This part covers the upper rear quarter of a robot mower's right drive wheel and screens its inner side, keeping hands and thrown grass away from the turning tyre. Measured from the axle, which lies 104 mm above the ground, and outboard from the mower's centreline, the tyre is 208 mm across and spans 180 to 225 mm, its motor begins at 172 mm, and the 15 mm axle runs inward from there and must be able to drop out downward for service; the guard hangs from the housing's flat underside, 98 mm above the ground and ending 129 mm out, which has two bosses for 4.2 mm screws, 62 mm behind the axle at 108 mm out and 44 mm behind at 116 mm out. The axle's clamp, a plate screwed under the same face, drops out with it; it reaches 30.5 mm behind the axle and 127 mm out. It has to bear a 50 N push down on its outer edge, sun and wet grass, and 60,000 are needed a year.

Both screws sit far inboard of the wheel, so the guard is a cantilever and its foot settles the design. The 50 N push acts about 99 mm outboard of the outer screw: 5 N m. A bare 3.5 mm foot would be weak there, so three ribs 10 mm deep run under it. With the foot they have a second moment of about 2,500 mm⁴ and see 19 MPa, which ASA bears. Two gussets tie the foot to the side plate.

The band's inside has a radius of 110.5 mm, 6.5 mm clear of the tyre. It reaches 215 mm out, so the outer 10 mm of tread stays in view. The side plate stands about 8 mm from the motor. Its notch, 24 mm wide at the top and open downward, lets the axle drop out with the guard in place. The foot starts 32 mm behind the axle, and so clears the clamp by 1.5 mm.

ASA keeps its gloss in the sun without paint. Moulding gives band, plate, foot and ribs in one piece, and the upright faces lean so that it leaves the tool.

The model, in CadQuery:

```python
"""Right wheel guard.

x points forward, y left and z up, from the ground under the axle, on the mower's centreline.
The guard is drawn on the left, then mirrored to the right.
"""

import math
import cadquery as cq

WALL = 3.5                  # wall thickness
DRAFT = 1.5
LARGE = (9, 3.3, 4.6)       # for a 4.2 mm screw: boss, pilot, clearance hole
WHEEL_R = 104
FENDER_R, FENDER_Y, FENDER_FRONT = 114, (160, 215), 95
FENDER_SCREWS = [(-62, 108), (-44, 116)]
FLOOR = 98


def polar(r, angle, about=(0, 0)):
    return about[0] + r * math.cos(math.radians(angle)), about[1] + r * math.sin(math.radians(angle))


def rib(x, y0, y1, root, tip, width=2):
    """A straight drafted rib along y."""
    height = abs(tip - root)
    return (
        cq.Workplane("XY", origin=(x, (y0 + y1) / 2, root))
        .rect(width, y1 - y0)
        .workplane(offset=tip - root)
        .rect(width - height * 0.018, y1 - y0 - height * 0.036)
        .loft(ruled=True)
    )


def fender_side(r, nose):
    """A wheel guard from the side: an arc about the axle, a tail, and the corners of its front."""
    hub = (0, WHEEL_R)
    return (
        cq.Workplane("XZ")
        .moveTo(*polar(r, FENDER_FRONT, hub))
        .threePointArc(polar(r, 140, hub), polar(r, 178, hub))
        .polyline([(-r - 0.4, FLOOR - WALL), *nose], includeCurrent=True)
        .close()
    )


def across(points, half):
    """A profile seen from the front, extruded both ways along x."""
    return cq.Workplane("YZ").polyline(points).close().extrude(half, both=True)


inner, outer = FENDER_Y
foot, top, lean, r = FLOOR - WALL, WHEEL_R + FENDER_R + 2, 2.2, FENDER_R


def opening(x, z):
    """A section of the opening in the top, with one round corner."""
    points = [(x - 8, inner + 14), (2, inner + 14), (2, outer + 2), (x - 42, outer + 2), (x - 22, outer - 8)]
    return (
        cq.Sketch()
        .polygon(points + points[:1])
        .vertices(cq.selectors.NearestToPointSelector((x - 22, outer - 8, 0)))
        .fillet(20)
        .moved(cq.Location(cq.Vector(0, 0, z)))
    )


room = (
    fender_side(r - WALL, [(-r + WALL - 0.6, 80), (90, 80), (90, 230), (-9, 230)])
    .extrude(-240)
    .intersect(across([(inner + WALL - 0.3, 79), (250, 79), (250, 231), (inner + WALL + lean + 0.3, 231)], 130))
)
guard = (
    fender_side(r, [(-13, foot), (-12, 116), (12, 116), (13, foot), (72, foot), (62, 150), (35, 189), (4, 212)])
    .extrude(-240)
    .intersect(across([(inner, foot), (outer - lean, foot), (outer, top), (inner + lean, top)], 130))
    .cut(room)
    .cut(cq.Workplane("XY").placeSketch(opening(-1, 195), opening(0.5, 225)).loft(ruled=True))
)

# drafted mounting foot
x0, x1, y0, y1 = -74, -32, 99, inner + 2
foot_outline = cq.Sketch().rect(x1 - x0, y1 - y0).vertices().fillet(2)
guard = guard.union(
    cq.Workplane("XY", origin=((x0 + x1) / 2, (y0 + y1) / 2, foot))
    .placeSketch(foot_outline)
    .extrude(WALL, taper=DRAFT)
)

# gussets above the foot
for x in (-71, -35):
    triangle = across([(136, FLOOR - 1), (inner + 1.5, FLOOR - 1), (inner + 1.5, FLOOR + 28)], 2).translate((x, 0, 0))
    guard = guard.union(rib(x, 130, inner + 2.5, FLOOR - 1, FLOOR + 29, 2.2).intersect(triangle))

# ribs below the foot
for x in (-71, -53, -35):
    guard = guard.union(rib(x, 101, inner + 1.5, foot + 0.5, foot - 10, 2.2))

guard = guard.cut(
    cq.Workplane("XY", origin=(0, 0, foot - 1))
    .pushPoints(FENDER_SCREWS)
    .circle(LARGE[2] / 2)
    .extrude(WALL + 2)
)

result = guard.mirror("XZ")
```
